When a plug-in meter is pushed home, its base needs a stop on each side, which must also earth the meter's surge gaps. Four are used per box, 80,000 a year.

Datum: the meter's axis on the front of a 3 mm earthed steel plate; z forward. The base bears at z 80.25 on a ring of about 84 radius; this stop serves the +x side. The plate has two slots, 6 long in x and 4 wide, centred at x 28, y ±26.25. An insulating block pressed onto the plate between x 24.5 and 48.5 has grooves 3.65 deep along y ±26, and can hold something down.

A live lug stands on one side, y positive or negative: its near face runs from x 56, y 37 to x 80, y 61, between z 8 and 44. Keep 9.5 from it. Pushing a meter in may take 220 N, shared by two stops. Outdoor air, under cover.

One loop of 3.5 mm spring wire does both jobs without a screw. It is bent on a wire former and coated with zinc flake, which conducts.

The feet lie on the plate at y ±26 and fill the block's 3.65 mm grooves with 0.15 mm to spare, so the block keeps them down. Their ends hook through the slots and press on the slots' inner sides, 24.25 mm from the centre. That is the earth path. A loop bent just as it sits would only just touch there, without force, and could be left unearthed. So the crown is bent 6 degrees further, which sets each free hook about 3 mm further in, and the hooks are spread by that much to enter the slots. The model shows the loop free, as it is bent; the places given here are those where it sits.

The legs rise at x 68. A straight leg to the crown would pass about 6 mm from the live lug. So each leg first leans in to about y 18 and then spreads to y 44 above the lug.

At the top the wire curves round at 83 to 84 mm from the meter's axis, under the ring on which the base bears, with its upper side at z 80.25. The tight bends have a 4 mm radius on the wire's centre line, over one wire diameter.

The model, in build123d:

```python
"""Meter support. Wire loop on which the rim of the meter's base seats, about the socket's middle.
Here z counts from the back of the box, 51.5 mm behind the front of the plate."""

from build123d import *

T = 1.5
BRIDGE_H = 50
BLOCK_Z = T + BRIDGE_H
WIRE_D, WIRE_FOOT_Y, WIRE_LEG_X, WIRE_Z = 3.5, 26, 68, 130
WIRE_HOOK_X = 27
WIRE_FREE = 6  # degrees by which the crown is bent further than it sits, so that the hooks press on the slots' sides
WIRE_FOOT_Z = BLOCK_Z + WIRE_D / 2
WIRE_HALF = [(WIRE_HOOK_X, WIRE_FOOT_Y, WIRE_FOOT_Z - 13), (WIRE_HOOK_X, WIRE_FOOT_Y, WIRE_FOOT_Z),
             (WIRE_LEG_X, WIRE_FOOT_Y, WIRE_FOOT_Z), (WIRE_LEG_X, 12, 93), (WIRE_LEG_X, 48, WIRE_Z)]
# WIRE_HALF is half the loop as it sits. Free, it swings in about the middle of its side of the crown,
# whose corner then lies at x 96.5, not 95, and whose radius is 68, not 75
SWING = Pos(80.6, 18.8) * Rot(0, 0, WIRE_FREE / 2) * Pos(-80.6, -18.8)
FREE_HALF = [tuple((SWING * Pos(*p)).position) for p in WIRE_HALF]
WIRE = FREE_HALF + [(96.5, 0, WIRE_Z)] + [(x, -y, z) for x, y, z in reversed(FREE_HALF)]
WIRE_RADII = (4, 4, 42, 4, 68, 4, 42, 4, 4)

with BuildPart() as support:
    with BuildLine() as path:
        FilletPolyline(*WIRE, radius=WIRE_RADII)
    with BuildSketch(Plane(WIRE[0], z_dir=(0, 0, 1))):
        Circle(WIRE_D / 2)
    sweep(path=path.wire())

result = support.part
```
